A drone's arm folds down 90 degrees. Design the hinge half on the inner arm. Datum: fold plane x = 0, x outward along the arm's axis.

- **Inner tube:** 39.8 mm round with four flats 37 mm across, ending at x = -4. Each flat has M3 threads at x = -54 and -28.
- **Pin:** M5, level, 29 mm below the axis, in 7 mm bushes 7.5 mm long.
- **Swinging half:** a 36 mm round nose starts at x = 0 and butts there. Its knuckle with washers is 41 mm wide. At 90 degrees its heel, 11.5 mm behind the pin, lands level with the pin.
- **Locking sleeve:** slides over both halves to x = 9.5. Inside thread 44 x 5 on a 41 mm core, 19 mm long; from x = 37 to 49 the bore narrows 0.15 mm per mm.
- **Load:** 93 N of lift at x = 374.
- A cable loom passes through the middle.
- Outdoors, in spray; 18,000 a year.

Lift bends the joint with 93 x 0.374 = 35 N m. With the pin underneath, this presses the faces at x = 0 together. Shape and number call for moulding, in glass-filled nylon.

The socket tapers for its core, but four 12 mm lands have no draft and fit the tube's flats, so the tube cannot rock. Eight screws hold it.

Outward runs a trough, 47 mm long and open towards the pin, so the nose can swing out. Its wall is 2.4 mm under the thread and thins to about 1.7 mm at the tip. Outside it carries the sleeve's thread, then a cone on which the sleeve closes it round the nose like a collet.

Two lugs, 7.5 mm thick, hold the bushes, whose seats are reamed in line after moulding. Pockets between fan-shaped ribs keep the lugs from becoming thick lumps. A 4 mm rib between the lugs stops the heel. A 30 mm hole passes the loom.

CAD program (FreeCAD, mm):

```python
"""Fixed hinge. It is drawn with +y pointing down, from the arm's axis to the pin, and z along the pin."""

import math

import FreeCAD as App
import Part
from FreeCAD import Vector

FOLD_R = 328
PIN_Y = 29
DRAFT = 1
RIB_DRAFT = 0.5
CLEAR = {3: 3.4, 4: 4.5}  # clearance holes by thread
THREAD_DEPTH = 0.3
THREAD_FLANK = 30
SEAT_D = 40
INNER_FLATS = 37
INNER_END = FOLD_R - 4
TUBE_D = 30
PLAY = 0.1
HINGE_L, HINGE_WALL = 64, 2.7
HINGE_SCREWS = (-54, -28)
HINGE_LAND_W = 12  # four lands without draft fit the tube's flats over the whole socket
BAND = (-6, 8, -24)  # from, to, its face opposite the pin
BAND_POCKETS = ((0.8, 8), (9.6, 16), (17.6, 26))
LUG_IN, LUG_OUT, LUG_R, LUG_POCKET = 20.5, 28, 8, 4.5
BUSH_D = 7
HEEL = 11.5
STOP_T = 4
NOSE_D = 36
TROUGH_D, TROUGH_L, TROUGH_EDGE = 41, 47, 6
LOCK_PITCH = 5
LOCK_START = 1.5
LOCK_THREAD_L = 19
LOCK_TAPER = 0.15
TROUGH_CONE = 37
LOCK_TAKE_UP = 1.5  # left between sleeve and band, for wear
SLEEVE_X = BAND[1] + LOCK_TAKE_UP
X, Y, Z = Vector(1, 0, 0), Vector(0, 1, 0), Vector(0, 0, 1)


def tan(angle):
    return math.tan(math.radians(angle))


def four(x, y):
    return [(x, y), (-x, y), (-x, -y), (x, -y)]


def oblong(x0, x1, y0, y1):
    return [(x0, y0), (x1, y0), (x1, y1), (x0, y1)]


def both_sides(half):
    return [*half, *((-x, y) for x, y in reversed(half))]


def station(shape, x=0):
    """The shape turned so that its x, y and z run along y, z and x, and moved to x."""
    return shape.rotated(Vector(), Vector(1, 1, 1), 120).translated(X * x)


def outline(points, z=0, inset=0, radius=0, rounded=()):
    """A convex outline at height z with the rounded corners given a radius, then moved in by inset."""
    corners = []
    for i, point in enumerate(points):
        at = Vector(*point, z)
        back = (Vector(*points[i - 1], z) - at).normalize()
        ahead = (Vector(*points[(i + 1) % len(points)], z) - at).normalize()
        inward = (back + ahead).normalize()
        half = back.getAngle(ahead) / 2
        at = at + inward * (inset / math.sin(half))
        if i in rounded:
            r = radius - inset
            reach = r / math.tan(half)
            corners.append([at + back * reach, at + inward * (r / math.sin(half) - r), at + ahead * reach])
        else:
            corners.append([at])
    edges = []
    for corner, following in zip(corners, corners[1:] + corners[:1]):
        if len(corner) == 3:
            edges.append(Part.Arc(*corner).toShape())
        edges.append(Part.LineSegment(corner[-1], following[0]).toShape())
    return Part.Wire(edges)


def drafted(points, z, height, slope=0, inset=0, radius=0, rounded=()):
    """The outline extruded from z, with its sides leaning in by slope degrees."""
    base = outline(points, z, inset, radius, rounded)
    if not slope:
        return Part.Face(base).extrude(Z * height)
    end_inset = inset + abs(height) * tan(slope)
    return Part.makeLoft([base, outline(points, z + height, end_inset, radius, rounded)], True, True)


def peg(at, way, d, length, slope=0):
    """A round boss from a point along way, narrowing by slope degrees."""
    if slope:
        return Part.makeCone(d / 2, d / 2 - length * tan(slope), length, at, way)
    return Part.makeCylinder(d / 2, length, at, way)


def coarse_thread(core, pitch, start, turns):
    """A right-hand ridge on a core round z, whose middle passes +x at start."""
    height = THREAD_DEPTH * pitch
    root = height / 2 + (height + 0.2) * tan(THREAD_FLANK)
    section = [(-0.2, -root), (height, -height / 2), (height, height / 2), (-0.2, root), (-0.2, -root)]
    profile = Part.makePolygon([Vector(core / 2 + r, 0, z) for r, z in section])
    helix = Part.makeHelix(pitch, pitch, core / 2)
    turn = Part.Wire(helix).makePipeShell([profile], True, True)
    return [turn.translated(Z * (start + k * pitch)) for k in range(turns)]


HINGE_FLAT = INNER_FLATS / 2 + PLAY + HINGE_WALL
HINGE_SEAT = HINGE_FLAT + 0.7
HINGE_SCREW_PLACES = [(X * x, way) for way in (Z, Y, -Z, -Y) for x in HINGE_SCREWS]


def trough_cone(x):
    return TROUGH_D - LOCK_TAPER * (x - TROUGH_CONE)


def tube_seat():
    """Room for the inner tube in the fixed hinge half."""
    floor = INNER_END - FOLD_R
    seat = peg(X * floor, -X, SEAT_D, HINGE_L, -RIB_DRAFT)
    half = (INNER_FLATS + PLAY) / 2
    seat = seat.common(station(drafted(four(half, half), floor, -HINGE_L, -RIB_DRAFT)))
    flat = INNER_FLATS / 2
    land = drafted([(0, flat), (0, flat + 1), (-HINGE_L, flat + 1), (2 - HINGE_L, flat)], -HINGE_LAND_W / 2, HINGE_LAND_W)
    for turn in range(0, 360, 90):
        seat = seat.cut(land.rotated(Vector(), X, turn))
    return seat


def band_pockets():
    start, end, face = BAND
    return [drafted(oblong(start + 2, end - 2, *span), -face, face - 1, DRAFT).rotated(Vector(), X, 90) for span in BAND_POCKETS]


drilled = True

start, end, face = BAND
lug = [(end - 0.3, 2), (end - 0.3, PIN_Y + LUG_R), (-15, PIN_Y + LUG_R), (-21, 16), (-12, 2)]
lug_top = (1, 2)

# the pocket in the lug leaves a boss round the pin and a fan of ribs
fan = drafted(lug, LUG_OUT, -LUG_POCKET, DRAFT, 2.2, LUG_R - 1, lug_top)
boss_r = BUSH_D / 2 + 2.2
fan = fan.cut(Part.makeCone(boss_r + LUG_POCKET * tan(DRAFT), boss_r, LUG_POCKET, Vector(0, PIN_Y, LUG_OUT - LUG_POCKET)))
ribs = [
    drafted(oblong(0, LUG_R * 2, -LUG_R / 2, LUG_R / 2), LUG_OUT, -LUG_POCKET, -DRAFT),
    drafted(oblong(-LUG_R * 0.75, LUG_R * 0.75, 0, LUG_R), LUG_OUT, -LUG_POCKET, -DRAFT),
]
for angle in (195, 230, 265):
    rib = drafted(oblong(0, PIN_Y * 1.3, -0.9, 0.9), LUG_OUT, -LUG_POCKET, -DRAFT)
    ribs.append(rib.rotated(Vector(), Z, angle))
for rib in ribs:
    fan = fan.cut(rib.translated(Y * PIN_Y))

upper = drafted(oblong(start, end, face, TROUGH_EDGE), 0, LUG_OUT, RIB_DRAFT)
for pocket in band_pockets():
    upper = upper.cut(pocket)
upper = upper.fuse(drafted(lug, LUG_IN, LUG_OUT - LUG_IN, DRAFT, 0, LUG_R - 1, lug_top))
upper = upper.cut(fan)
for x, thick, reach in ((-17, 2.4, PIN_Y - 4), (-HEEL, STOP_T, PIN_Y)):  # the second rib stops the fold
    upper = upper.fuse(drafted([(x - 0.2, 10), (x + thick + 0.2, 10), (x + thick, reach), (x, reach)], 0, LUG_IN))

piece = upper.fuse(upper.mirror(Vector(), Z)).removeSplitter()

socket = Part.makeCylinder(SEAT_D / 2 + HINGE_WALL + 0.3, HINGE_L, Vector(-HINGE_L, 0, 0), X)
flats = both_sides([(HINGE_FLAT - 0.3, -HINGE_FLAT), (HINGE_FLAT, 0), (HINGE_FLAT - 0.3, HINGE_FLAT)])
socket = socket.common(station(drafted(flats, -HINGE_L, HINGE_L)))
piece = piece.fuse(socket)

tip = trough_cone(TROUGH_L - 0.4)
profile = [(0, 0), (TROUGH_D, 0), (TROUGH_D, TROUGH_CONE), (tip, TROUGH_L - 0.4), (tip - 0.8, TROUGH_L), (0, TROUGH_L), (0, 0)]
trough = Part.Face(Part.makePolygon([Vector(along, d / 2, 0) for d, along in profile])).revolve(Vector(), X, 360)
below_edge = Part.makeBox(TROUGH_L + 20, 60, 80, Vector(-10, TROUGH_EDGE - 60, -40))
trough = trough.common(below_edge)
for turn in coarse_thread(TROUGH_D, LOCK_PITCH, LOCK_START, LOCK_THREAD_L // LOCK_PITCH):
    trough = trough.fuse(station(turn, SLEEVE_X).common(below_edge))
piece = piece.fuse(trough).removeSplitter()

nose_r = NOSE_D / 2 + PLAY
nose = Part.Wire([
    Part.Arc(Vector(0, 0, nose_r), Vector(0, -nose_r, 0), Vector(0, 0, -nose_r)).toShape(),
    Part.LineSegment(Vector(0, 0, -nose_r), Vector(0, PIN_Y, -NOSE_D / 2 - 1)).toShape(),
    Part.LineSegment(Vector(0, PIN_Y, -NOSE_D / 2 - 1), Vector(0, PIN_Y, NOSE_D / 2 + 1)).toShape(),
    Part.LineSegment(Vector(0, PIN_Y, NOSE_D / 2 + 1), Vector(0, 0, nose_r)).toShape(),
])
piece = piece.cut(Part.Face(nose).extrude(X * TROUGH_L))

for side in (1, -1):
    piece = piece.fuse(peg(Vector(sum(HINGE_SCREWS) / 2, 0, side * HINGE_FLAT), Z * side, 13, 1.2, 10))
for at, way in HINGE_SCREW_PLACES:
    piece = piece.fuse(peg(at + way * HINGE_SEAT, -way, 6.6, 1.2, -15))
piece = piece.cut(tube_seat())
piece = piece.cut(peg(Vector(), -X, TUBE_D, FOLD_R - INNER_END, -DRAFT))
piece = piece.cut(peg(Vector(0, PIN_Y, -LUG_OUT), Z, BUSH_D if drilled else BUSH_D - 0.6, 2 * LUG_OUT))
for at, way in HINGE_SCREW_PLACES if drilled else ():
    piece = piece.cut(peg(at, way, CLEAR[3], HINGE_FLAT + 1))

result = piece.removeSplitter()
Part.show(result)
```
